Each heat-seal head on our carrier tape sealer is shifted sideways by a stainless M6 x 0.5 screw, turned by hand. Please design the piece that this screw turns in.

It lies against the inner face of an aluminium wall, in a recess 54 mm wide. Measure from the screw's axis. The wall has a 6.6 mm hole there, and a 4.5 mm hole 15.5 mm to each side, counterbored from outside so that 3.5 mm of wall is left under an M4 head. The sliding carriage faces the wall. It comes within 5.5 mm of it, and has a step 6.5 mm below the axis.

A spring pushes the screw outward with up to 22 N (2.3 N/mm x 9.5 mm). A 9 mm clip on the screw stops against your piece at the end of the outward travel. The shoe above runs at up to 180 °C. There are two heads to a machine, so we need 400 a year.

The thread is only about 0.3 mm deep and is turned under the spring's load. Stainless on stainless tends to seize, and the aluminium wall would wear, so the thread gets its own plate, milled from brass and nickel-plated.

The plate is 5 mm thick. That gives ten turns of the 0.5 mm thread and leaves 0.5 mm to the carriage at its closest. Its outline is 44 x 13 mm, from 7 mm above the axis to 6 mm below, which clears the carriage's step by 0.5 mm.

Two M4 threads, 15.5 mm either side of the axis, take screws from outside the wall. An M4 x 8 screw reaches 8 - 3.5 = 4.5 mm into the plate, so no tip stands out toward the carriage. The spring presses the plate against the wall, and the clip only squeezes it against its own thread, so these screws just hold it in place and keep it from turning. The flat inner face around the M6 hole is the clip's stop.

CAD program (FreeCAD, mm):

```python
"""Nut plate. z = 0 is its top edge, 7 above the screw's axis; y = 0 is its face on the wall, and y points outward."""

import FreeCAD as App
import Part
from FreeCAD import Vector

ADJUSTER_Z = -7
NUT_PLATE_T = 5
NUT_PLATE_SCREWS = [(-15.5, -7), (15.5, -7)]


def tap_through(x, z, m, depth):
    return Part.makeCylinder(m / 2, depth, Vector(x, 0, z), Vector(0, -1, 0))


plate = Part.makeBox(44, NUT_PLATE_T, 13, Vector(-22, -NUT_PLATE_T, -13))
corners = [e for e in plate.Edges if e.BoundBox.YLength > NUT_PLATE_T / 2]
plate = plate.makeFillet(1, corners)

holes = [tap_through(x, z, 4, NUT_PLATE_T) for x, z in NUT_PLATE_SCREWS]
holes.append(tap_through(0, ADJUSTER_Z, 6, NUT_PLATE_T))
plate = plate.cut(holes)

result = plate
Part.show(result)
```
